Forty of these a year each hold one lower pin by which a tractor's linkage lifts a 630 kg field vehicle. From the pin's axis, the upright face of a steel tube lies 60 mm inboard; it reaches from 18 mm below the axis to 58 mm above, where a footboard begins. The pin has a 44.5 mm collar, 6 mm thick, against the part's outer face, and an M20 stud that passes through to a nut. The linkage's ball is 45 mm wide and sits against the collar. The vehicle's centre of gravity lies almost abreast of its rear pin, which takes nearly the whole weight: there the ball loads the pin with 6.2 kN upward and 4.6 kN level, square to the tube and toward it. Both pins' plates are alike. Mud, stones and rain reach it.

The ball's middle stands 28.5 mm outside the plate's face, so the level force bends the plate sideways as well as pressing it toward the tube, and the upward force twists it. Bending and twist govern the thickness. With 12.7 mm S355 the lever to the plate's middle is 35 mm, which gives 4.6 kN x 35 = 161 N m. Over a root 76 mm high the section modulus is 76 x 12.7² / 6 = 2,050 mm³, so about 79 MPa. The upward force adds 6.2 x 60 = 372 N m on edge, another 30 MPa, and 6.2 x 35 = 217 N m of twist, some 60 MPa of shear. Even if all three met at one point they would come to about 150 MPa, less than half of the steel's 355 MPa yield.

A plain laser-cut plate does this; it is welded to the tube and powder-coated with the frame. The root covers the tube's full height, so the weld is as long as it can be. Around the pin the plate keeps 30 mm from the axis on its outer sides, which seats the whole collar. The hole is 20.5 mm for the stud. The lower corners are rounded, as this plate hangs lowest beside the tube.

The model, in FreeCAD:

```python
"""Hitch lug. Stands out from the steel tube (KEEL in the names below), about its pin."""

import math

import FreeCAD as App
import Part
from FreeCAD import Vector

INCH = 25.4
T13 = 12.7
BODY_LOW = 310
SPINE_OUT = 900
HITCH_X = 960
HITCH_Z = 328
HITCH_LUG_R = 30
HITCH_THREAD = 20
KEEL_H = 3 * INCH
FOOT_Z = BODY_LOW + KEEL_H


def outline(corners):
    """A closed outline through corners (a, b), or (a, b, radius) where they are rounded."""
    points = [Vector(c[0], 0, c[1]) for c in corners]
    bends = []
    for i, corner in enumerate(corners):
        p = points[i]
        if len(corner) == 2:
            bends.append([p])
            continue
        radius = corner[2]
        back = (points[i - 1] - p).normalize()
        ahead = (points[(i + 1) % len(points)] - p).normalize()
        half = back.getAngle(ahead) / 2
        reach = radius / math.tan(half)
        middle = p + (back + ahead).normalize() * (radius / math.sin(half) - radius)
        bends.append([p + back * reach, middle, p + ahead * reach])
    edges = []
    for i, bend in enumerate(bends):
        edges.append(Part.LineSegment(bends[i - 1][-1], bend[0]).toShape())
        if len(bend) == 3:
            edges.append(Part.Arc(*bend).toShape())
    return Part.Wire(edges)


root, top, low, r = SPINE_OUT - HITCH_X, FOOT_Z - HITCH_Z, BODY_LOW - HITCH_Z, HITCH_LUG_R
profile = outline([(root, low), (-r / 2, -r, 40), (r, -r, 25), (r, r, 20), (root + 12, top), (root, top)])
profile.translate(Vector(0, -T13 / 2, 0))
lug = Part.Face(profile).extrude(Vector(0, T13, 0))
hole = Part.makeCylinder(HITCH_THREAD / 2 + 0.25, T13 + 2, Vector(0, -T13 / 2 - 1, 0), Vector(0, 1, 0))

result = lug.cut(hole)
Part.show(result)
```
